Holds the blade of a portable saw on its spindle; the user undoes it at each blade change.

Datum: the outer face of the clamping flange, outward positive.
- The flange has a bore of 15.9 mm with flats 13.1 mm apart.
- The spindle's end lies 0.8 mm below the datum. It is tapped M8 × 1.25 left-hand, with 17 mm of full thread.
- The guard's outer face is at +12.3; nothing may stand out beyond it.
- The saw carries a 5 mm hexagon key with an arm of about 80 mm. Many users will reach for a 13 mm spanner instead, so both must fit.

At least 920 N of clamping is needed to drive the blade. Expect 100 N on the key. Resin, dust and rain; 100,000 needed yearly.

The flange's bore is twice as wide as an M8 thread, so an ordinary head would fall into it. A 20 mm collar in one piece with the bolt bridges the hole, and no loose washer can get lost on a roof.

A hundred newtons at 80 mm is 8 N m. The collar rubs at a mean radius of about 9 mm, further out than an ordinary head, so with a friction of 0.15 the clamping is about 8 / (0.0002 + 0.15 × (0.0042 + 0.009)) = 3,700 N. That is four times the need and 3,700 / 36.6 = 101 MPa in the thread. Boron steel 23MnB4, hardened, takes it with room for a heavier hand.

The shank is 14 mm long, so 13.2 mm enters the spindle and it can't bottom in the 17 mm thread. Without a neck it could jam before the collar grips the flange: a rolled thread ends one or two pitches short of the collar, 1.25 to 2.5 mm, and the spindle begins after only 0.8 mm. So the shank has a neck 6 mm in diameter and 3 mm long under the collar, which still leaves 10 mm of thread in the spindle. The neck is the weakest section, at 3,700 / 28.3 = 131 MPa, and the hardened steel takes that too. The head is a hexagon 13 mm across flats with a 5 mm socket sunk 4.5 mm into it. It ends 7.5 mm above the flange, inside the guard.

Bolt, collar and socket are cold headed, the neck is turned, the left-hand thread is rolled, and the finish is black.

The model, in OpenSCAD:

```openscad
// Blade bolt.

$fn = 96;
eps = 0.01;

WRENCH_AF = 5;

// The neck under the collar keeps the thread's run-out clear of the spindle
BLADE_BOLT = [[-14, 6.8], [-13.4, 8], [-3, 8], [-3, 6], [0, 6], [0, 20], [1.5, 20], [2.5, 16]];  // [z, diameter]
BOLT_HEX = 13;
BOLT_TOP = 7.5;

collar_top = BLADE_BOLT[len(BLADE_BOLT) - 1][0];
socket_depth = 4.5;

// Hexagonal prism, sized across flats, with corners on the x axis
module hex(af, h) {
    cylinder(d = af / cos(30), h = h, $fn = 6);
}

module bolt() {
    profile = [
        [0, BLADE_BOLT[0][0]],
        for (p = BLADE_BOLT) [p[1] / 2, p[0]],
        [0, collar_top]
    ];
    rotate_extrude() polygon(profile);
}

module head() {
    translate([0, 0, collar_top - eps])
        hex(BOLT_HEX, BOLT_TOP - collar_top + eps);
}

module socket() {
    translate([0, 0, BOLT_TOP - socket_depth])
        hex(WRENCH_AF + 2 * 0.03, socket_depth + eps);
}

difference() {
    union() {
        bolt();
        head();
    }
    socket();
}
```
